The control console of a clinic machine is wiped with disinfectant every day, and holds mains parts. Its lid must seal against its floor.

- Floor plan: 740 × 200 mm, with corner radii of 60 mm on one long side and 18 mm on the other.
- The lid's wall is 2 mm thick, flush with that outline, and stops 1.6 mm above the floor.
- Eight feet, 20 mm wide, stand on the floor against the wall's inner face. Their middles are at x = -290, 0 and 290 on the side with large corners, at -305, 0 and 305 on the other, and 42 mm from the centre line, toward the small corners, on both ends. The floor is 3 mm steel, and one M4 screw goes up through it into each foot.
- The lid is opened for service and must seal again.
- 200 a year.

The feet fix the gap at 1.6 mm where they stand, so a 3 mm sheet is squeezed there by 1.4 mm, nearly half, every time the lid goes on, however hard the screws are turned. The sheet is soft closed-cell EPDM sponge, which stands up to water-based cleaners.

Between the feet, up to 305 mm apart, a hard ring would not keep its squeeze. Solid EPDM of 60 Shore A, 2 mm thick, would push back with about 1 MPa, or 2 N per mm of wall. On a strip of floor 60 mm wide, clamped at both ends, that load would give 2 × 305⁴ / (384 × 210 000 × 135) = 1.6 mm of bow, so floor and rubber would settle with only about 0.1 mm of their 0.4 mm squeeze left midway. The sponge pushes with about 0.1 MPa, bows the floor by under 0.2 mm and stays squeezed by some 40% midway.

Sponge takes a set in time. With half of its 1.4 mm squeeze lost it would still be 2.3 mm thick, against a gap of 1.8 mm at the most, so the lid seals again after service.

The ring follows the floor's outline and is 6 mm wide. Only the outer 2 mm lie under the wall; the rest gives a ring 1.8 m round enough body to be laid in place. At each foot it has a notch 22 mm wide, 1 mm clear on either side. The notch stops at the wall's inner face, so an unbroken 2 mm band still runs under the wall past every foot. The ring's underside is self-adhesive: there the soft band is higher than it is wide, and could otherwise roll out from under the wall.

It is cut in one piece, with no joint to leak. At 200 a year a laser does this from self-adhesive sheet and no die is needed.

CAD program (CadQuery, mm):

```python
"""Rim gasket. Seals the rim to the floor; it is notched for the lid's tabs."""

import cadquery as cq

SIDES = (-1, 1)
CONSOLE_W = 740
CONSOLE_DEPTH = 200
CONSOLE_FRONT_R = 60
CONSOLE_REAR_R = 18
LID_T = 2
LID_EDGE, LID_END_SCREW = 12, 42
LID_SCREWS = [*((x, LID_EDGE - CONSOLE_DEPTH / 2, 180) for x in (-290, 0, 290)), *((x, CONSOLE_DEPTH / 2 - LID_EDGE, 0) for x in (-305, 0, 305)),
              *((side * (CONSOLE_W / 2 - LID_EDGE), LID_END_SCREW, -90 * side) for side in SIDES)]  # with the turn of their tabs
TAB_W = 20
RIM_GASKET_W = 6
RIM_GASKET_T = 3  # soft closed-cell sponge, before the lid squeezes it to 1.6


def console_plate(inset=0):
    """A plate of the gasket's thickness in the console's outline, drawn in by inset."""
    return (
        cq.Workplane("XY")
        .rect(CONSOLE_W - 2 * inset, CONSOLE_DEPTH - 2 * inset)
        .extrude(RIM_GASKET_T)
        .edges("|Z").edges("<Y").fillet(CONSOLE_FRONT_R - inset)
        .edges("|Z").edges(">Y").fillet(CONSOLE_REAR_R - inset)
    )


gasket = console_plate().cut(console_plate(RIM_GASKET_W))

notch = (
    cq.Workplane("XY")
    .rect(TAB_W + 2, 2 * (LID_EDGE - LID_T))
    .extrude(RIM_GASKET_T)
    .edges("|Z").fillet(0.5)
)
for x, y, turn in LID_SCREWS:
    gasket = gasket.cut(notch.rotate((0, 0, 0), (0, 0, 1), turn).translate((x, y, 0)))

result = gasket
```
